Under the tail of a robotic mower a removable tray carries the battery. Datum: ground under the axle; x forward, z up, mm.
- Closes the body's lower edge at z = 68, through (−179, ±175), (−220, ±163), (−271, ±133), (−311, ±92), (−333, 0).
- Four 4.2 mm screws go up into body bosses ending at (−198, ±140, 124) and (−255, ±117, 116).
- Battery 65 × 151 × 94, 2.2 kg, centred on x = −230, underside z = 56; strap screws at (−230, ±88, 66). Carried nose up, it leans on its rear face with 22 N.
- A skid below slides 8 down on four 8.9 mm posts at (−250, ±58), (−273, ±40). It seats at z = 31 with 28 N, and washers on its posts stop it. A spring, 13 outside, stands between the two at (−262, 0); it bears on the tray at z = 31 and presses the skid down with 4 N.
- Charging port, 164 × 34, centred at z = 73; screws at y = ±71, seat x = −302.
- Lift switch screws at (−283, ±11); a tie's screw at (−206, 0), seat z = 35.
- Wet grass, splashes. 20,000 a year.

This tray gets wet, knocked and unscrewed, so it is moulded in PP with a 3 mm wall. The front and the flanks slope up from the floor at z = 31 to the rim, so that grass and edges slide past.

The battery stands on four ribs, 2.2 mm thick, which keep it 22 mm above the floor; four 5 mm drains let water out. Two buttresses behind the battery reach z = 108. Its middle is at 103, so it can't tip over them when the mower hangs by its nose.

The body's screws sit at the top of 10 mm wells, which bring short screws up to the high bosses.

For the skid's posts there are four collars with 9.5 mm holes, 0.6 mm wider than the posts, so that dirt doesn't jam them. The collars end at z = 38, where the posts' washers land after the 8 mm drop.

The model, in build123d:

```python
"""Belly."""

from functools import cache
from math import atan2, hypot, radians, tan
from build123d import *

WALL = 3.0  # of the large mouldings
THIN = 2.4  # of the small ones
RIB = 1.6
DRAFT = 1.0
LEAD_IN = 0.4
SIDES = (-1, 1)  # right, left
UP, DOWN = (0, 0, 1), (0, 0, -1)
PILOT = {2.9: 2.3, 3.5: 2.8, 4.2: 3.3}
CLEAR = {2.9: 3.2, 3.5: 3.9, 4.2: 4.6}
BOSS = {2.9: 6.2, 3.5: 7.4, 4.2: 8.6}
BODY_ROWS = [
    ((207, 0), (202, 0, 132), (188, 0, 160), (166, 0), 0, 1.5),
    ((204, 57), (198, 56, 130), (183, 53, 160), (163, 44), 0, 1.5),
    ((194, 105), (189, 103, 122), (165, 102, 163), (153, 79), 1, 1.5),
    ((170, 142), (167, 140, 102), (139, 141, 169), (122, 108), 3, 1.5),
    ((144, 167), (142, 166, 85), (115, 164, 176), (93, 125), 4, 1.3),
    ((112, 192), (111, 190, 84), (85, 183, 185), (60, 138), 4, 0),
    ((56, 209), (56, 207, 81), (47, 191, 199), (28, 146), 3, 0),
    ((0, 213), (0, 211, 78), (1, 192, 208), (-5, 151), 3, 0),
    ((-56, 208), (-56, 206, 74), (-47, 191, 196), (-46, 152), 3, 0),
    ((-110, 193), (-110, 191, 72), (-92, 188, 160), (-90, 154), 1, 0),
    ((-164, 179), (-164, 177, 75), (-148, 175, 131), (-140, 154), 1, 0),
    ((-220, 163), (-219, 161, 77), (-209, 160, 119), (-198, 147), 0, 0),
    ((-271, 133), (-270, 131, 77), (-260, 131, 114), (-243, 124), 0, 0),
    ((-311, 92), (-309, 91, 77), (-300, 89, 112), (-277, 84), 0, 0),
    ((-329, 46), (-327, 46, 77), (-319, 45, 112), (-293, 42), 0, 0),
    ((-333, 0), (-331, 0, 77), (-324, 0, 112), (-298, 0), 0, 0),
]
HEM_REAR = 68
BELLY_X = -179  # where the belly begins
BELLY_SCREWS = [(-198, 140, 124), (-255, 117, 116)]  # x, y, top of the belly's well
WELL_D = 10  # takes the screw's head and the driver
DRAIN_D = 5
BELLY_Z, BELLY_LEAN = 31, 3
SKID_X, SKID_Y, BELLY_EDGE_Y = -219, 108, 172
SKID_SCREWS = [(-250, 58), (-273, 40)]  # the skid hangs on four posts
SKID_COLLAR = 7
SKID_SPRING_X, SKID_SPRING = -262, (13, 0.8, BELLY_Z - WALL)  # outside, wire, fitted length; it presses with 4 N
LIFT_X = -283
LIFT_SCREW_Y = 11
BELLY_DRAINS = [(-236, 110), (-278, 110)]
BELLY_GATE, BELLY_BOSS = (-242, 0), 6  # the sprue's stub and the sensor's bosses hang inside the skid
BATTERY, BATTERY_X, BATTERY_Z = (65, 151, 94), -230, 56  # 12 V 7 Ah block, 4.8 mm tabs
BUTTRESS_Y, BUTTRESS_Z = 64, 108  # behind the battery, to above its middle
STRAP_Y = 88
STRAP_Z = 66
PORT_Z, PORT_W, PORT_H = 73, 164, 34
PORT_SCREW_Y, PORT_SEAT = 71, -302
CLIP_SEAT = 35
CLIP_SCREW_X = -206


def slope(angle=DRAFT):
    return tan(radians(angle))


def both(points):
    """Points of the left side, with their mirror images."""
    return [(p[0], side * p[1], *p[2:]) for p in points for side in SIDES]


def facing(half):
    """A closed cross profile (y, z) from its left half."""
    return [*half, *((-y, *rest) for y, *rest in reversed(half) if y)]


def peg(at, d, length, way=UP, draft=0.5):
    """A round boss or core pin, d across at its foot and narrowing along its way."""
    plane = Plane(at, z_dir=way)
    return Solid.make_cone(d / 2, d / 2 - length * slope(draft), length, plane) if draft else Solid.make_cylinder(d / 2, length, plane)


def polygon(points, r=0):
    """A face in XY; r rounds all corners, a third number only that one."""
    with BuildSketch() as sketch:
        area = sum(a[0] * b[1] - a[1] * b[0] for a, b in zip(points, [*points[1:], points[0]]))
        Polygon(*[p[:2] for p in (points if area > 0 else points[::-1])], align=None)
        for p in points:
            if radius := p[2] if len(p) > 2 else r:
                fillet(sketch.vertices().sort_by_distance((*p[:2], 0))[0], radius)
    return sketch.face()


def oblong(x0, x1, y0, y1, r=0):
    return polygon([(x0, y0), (x1, y0), (x1, y1), (x0, y1)], r)


def stadium(w, h, x=0.0, y=0.0, turn=0):
    with BuildSketch() as sketch:
        with Locations((x, y)):
            SlotOverall(w, h, rotation=turn)
    return sketch.face()


def prism(face, z0, z1, draft=DRAFT, plane=Plane.XY):
    """The face at height z0 over the plane, narrowing toward z1."""
    face = face.moved(Pos(0, 0, z0))
    if face.normal_at().Z * (z1 - z0) < 0:
        face = -face
    solid = Solid.extrude_taper(face, (0, 0, z1 - z0), draft) if draft else Solid.extrude(face, (0, 0, z1 - z0))
    return solid.moved(plane.location)


def across(face, y0, y1, draft=0):
    """A side profile (x, z) drawn from y0 to y1."""
    return prism(face, -y0, -y1, draft, Plane.XZ)


def along(face, x0, x1, draft=0):
    """A cross profile (y, z) drawn from x0 to x1."""
    return prism(face, x0, x1, draft, Plane.YZ)


def block(x0, x1, y0, y1, z0, z1):
    return Solid.make_box(abs(x1 - x0), abs(y1 - y0), abs(z1 - z0), Plane((min(x0, x1), min(y0, y1), min(z0, z1))))


def post(at, d, length, way=UP, draft=0.5):
    """A boss that is d across at its free end, and widens along its way to the wall."""
    return peg(at, d, length, way, -draft)


def seat_bore(at, d, depth, way=UP, draft=0.0):
    """A bore from its mouth inward, with a lead-in."""
    r = d / 2
    return turned([(0, 0), (r + LEAD_IN, 0), (r, LEAD_IN), (r - depth * slope(draft), depth), (0, depth)]).moved(Plane(at, z_dir=way).location)


def pilot(at, size, depth, way=UP):
    """The cored hole for a thread-forming screw."""
    return seat_bore(at, PILOT[size] + 0.1, depth, way, 0.5)


def rib(a, b, z0, z1, root=RIB, draft=0.5):
    """A rib from a to b in plan, standing on z0."""
    plane = Plane((*a, 0), x_dir=(b[0] - a[0], b[1] - a[1], 0), z_dir=UP)
    return prism(oblong(0, hypot(b[0] - a[0], b[1] - a[1]), -root / 2, root / 2), z0, z1, draft, plane)


def turned(profile, r=0, angle=360):
    """A profile (radius, z) revolved about Z."""
    return Solid.revolve(polygon(profile, r).moved(Plane.XZ.location), angle, Axis.Z)


def half_ring(points):
    """A curve through points of the left half, from nose to tail, square to the middle plane at both."""
    ways = [Vector(0, way * (8 * near.Y - far.Y) / 6, 0) for way, near, far in ((1, points[1], points[2]), (-1, points[-2], points[-3]))]
    return Edge.make_spline(points, ways, parameters=list(range(len(points))), scale=False)


def ring(points):
    return Wire([half_ring(points), half_ring(points).mirror(Plane.XZ)])


def finer(points):
    """Twice as many points on the same ring."""
    curve = half_ring([Vector(*p) for p in points]).geom_adaptor()
    return [Vector(curve.Value(k / 2)) for k in range(2 * len(points) - 1)]


def ring_ways(points):
    """The direction of a ring at each of its points."""
    return [Vector(0, 1, 0), *((b - a).normalized() for a, b in zip(points, points[2:])), Vector(0, -1, 0)]


def widened(points, by, z=None):
    """A ring moved outward in plan; z gives its height from x."""
    moved = [p + w.cross(Vector(UP)).normalized() * by for p, w in zip(points, ring_ways(points))]
    return [Vector(p.X, p.Y, z(p.X)) for p in moved] if z else moved


def banded(bands):
    """A solid from bands of rings, bottom to top; each band is smooth, and meets the next in a crease."""
    left = [Shell.make_loft([Wire([half_ring(r)]) for r in band], len(band) == 2).face() for band in bands]
    solid = Solid(Shell([*left, *(face.mirror(Plane.XZ) for face in left), Face(ring(bands[0][0])), Face(ring(bands[-1][-1]))]))
    return solid.fix()


@cache
def body_rings():
    """Foot, knee, shoulder and seam, and the flank's bulge and the knee's step at each of their points."""
    foot, knee, shoulder, seam = (finer([row[k] for row in BODY_ROWS]) for k in range(4))
    bulge, step = ([(BODY_ROWS[k // 2][n] + BODY_ROWS[(k + 1) // 2][n]) / 2 for k in range(len(foot))] for n in (4, 5))
    return foot, knee, shoulder, seam, bulge, step


def port_notch(gap):
    return along(stadium(PORT_W + 2 * gap, PORT_H + 2 * gap, 0, PORT_Z), -345, -285)


@cache
def belly_form(inset=0.0):
    """The belly as a solid that runs on above its rim; inset: that far under its surface."""
    foot = body_rings()[0]
    top = HEM_REAR + 10 + inset
    wall = banded([[widened(foot, (z - HEM_REAR) * slope(BELLY_LEAN) - 0.2 - inset, lambda x: z) for z in (20, top)]])
    floor, rise = BELLY_Z + inset, HEM_REAR - BELLY_Z

    def flank(foot_at, rim_at):
        """A sloping facet: its foot and a point far above the rim."""
        run = rim_at - foot_at
        start = foot_at - inset * tan(atan2(rise, run) / 2)
        return (start, floor), (start + 2 * run, floor + 2 * rise)

    return wall & along(polygon(facing(list(flank(SKID_Y, BELLY_EDGE_Y)))), -340, -120) & across(polygon([(-340, floor), *flank(SKID_X, BELLY_X), (-340, floor + 2 * rise)]), -200, 200)


def belly_well(x, y, top, grow=0.0):
    return post((x, y, top - WALL + grow * WALL / THIN), WELL_D + 2 * grow, top - 20, DOWN)


def spring_seat(z, length):
    """A ring that stands inside an end of the skid's spring."""
    d, way = SKID_SPRING[0] - 2 * SKID_SPRING[1] - 0.4, UP if length > 0 else DOWN
    return peg((SKID_SPRING_X, 0, z), d, abs(length), way, 2).cut(post((SKID_SPRING_X, 0, z), d - 4, abs(length), way))


@cache
def make_belly():
    length, width, _ = BATTERY
    x0, x1, floor, seat = BATTERY_X - length / 2, BATTERY_X + length / 2, BELLY_Z + 1, BATTERY_Z
    wells, guide = both(BELLY_SCREWS), BOSS[4.2] + 0.9
    buttress = across(polygon([(x0 + 0.2, floor), (x0 - 0.5, BUTTRESS_Z), (x0 - 6, BUTTRESS_Z), (x0 - 24, floor)]), -100, 100)
    inside = [*(belly_well(*at, THIN) for at in wells),
              *(rib((x0 - 3, y), (x1 - 3, y), floor, seat, 2.2) for y in (-72, -24, 24, 72)),
              *(rib((x0 + 2, side * BUTTRESS_Y), (x0 - 26, side * BUTTRESS_Y), floor, BUTTRESS_Z + 1, 3) & buttress for side in SIDES),
              *(rib((x1 + 0.7, y), (x1 + 14, y), floor, HEM_REAR - 1.5, 2.4) for y in (-40, 40)),
              *(rib((x, y), (x + 14, y), floor, seat + 22, 2.6) for x in (x0 + 2, x1 - 20) for y in (-width / 2 - 1.8, width / 2 + 1.8)),
              *(post((BATTERY_X, side * STRAP_Y, STRAP_Z), BOSS[4.2], STRAP_Z - floor, DOWN) for side in SIDES),
              *(post((x, y, BELLY_Z + SKID_COLLAR), guide + 4, SKID_COLLAR - 1, DOWN) for x, y in both(SKID_SCREWS))]
    with BuildPart() as belly:
        add(belly_form())
        add(block(-340, -100, -200, 200, HEM_REAR - 0.3, 120), mode=Mode.SUBTRACT)
        add(belly_form(WALL), mode=Mode.SUBTRACT)
        add([feature.cut(block(-340, -100, -200, 200, 0, HEM_REAR - 1).cut(belly_form(WALL / 2))) for feature in inside])
        # Bosses for the tie's clip and the lift sensor, and the seat of the skid's spring
        add([peg((CLIP_SCREW_X, 0, CLIP_SEAT + 10), BOSS[3.5] + 0.2, reach, way) for reach, way in ((10, DOWN), (4, UP))])
        add([spring_seat(BELLY_Z, -4), peg((*BELLY_GATE, BELLY_Z), 4.5, BELLY_BOSS, DOWN), *(peg((LIFT_X, side * LIFT_SCREW_Y, BELLY_Z), BOSS[2.9], BELLY_BOSS, DOWN) for side in SIDES)])
        add([pilot((CLIP_SCREW_X, 0, CLIP_SEAT), 3.5, 12), *(pilot((LIFT_X, side * LIFT_SCREW_Y, BELLY_Z + WALL), 2.9, 7.5, DOWN) for side in SIDES)], mode=Mode.SUBTRACT)
        add([rib((PORT_SEAT + 1.5, side * (PORT_SCREW_Y - 8)), (PORT_SEAT + 1.5, side * (PORT_SCREW_Y + 8)), floor, PORT_Z + 5, 3.7) for side in SIDES])
        add([along(polygon([(y - 2.1, PORT_Z - 2.1, 1.9), (y + 2.1, PORT_Z - 2.1, 1.9), (y + 2.3, PORT_Z + 6), (y - 2.3, PORT_Z + 6)]), PORT_SEAT - 2, PORT_SEAT + 5) for y in (-PORT_SCREW_Y, PORT_SCREW_Y)], mode=Mode.SUBTRACT)
        add([port_notch(0.3) & block(-345, PORT_SEAT - 3, -90, 90, 40, 100), *(belly_well(*at) for at in wells)], mode=Mode.SUBTRACT)
        add([peg((x, y, z - 5), CLEAR[4.2], 8, UP, 0) for x, y, z in wells], mode=Mode.SUBTRACT)
        add([post((x, y, BELLY_Z), guide, SKID_COLLAR) for x, y in both(SKID_SCREWS)], mode=Mode.SUBTRACT)
        add([peg((x, y, BELLY_Z - 1), DRAIN_D, 10, UP, 0) for x, y in both(BELLY_DRAINS)], mode=Mode.SUBTRACT)
        add([pilot((BATTERY_X, side * STRAP_Y, STRAP_Z), 4.2, STRAP_Z - floor - 3, DOWN) for side in SIDES], mode=Mode.SUBTRACT)
    return belly.part


result = make_belly()
```
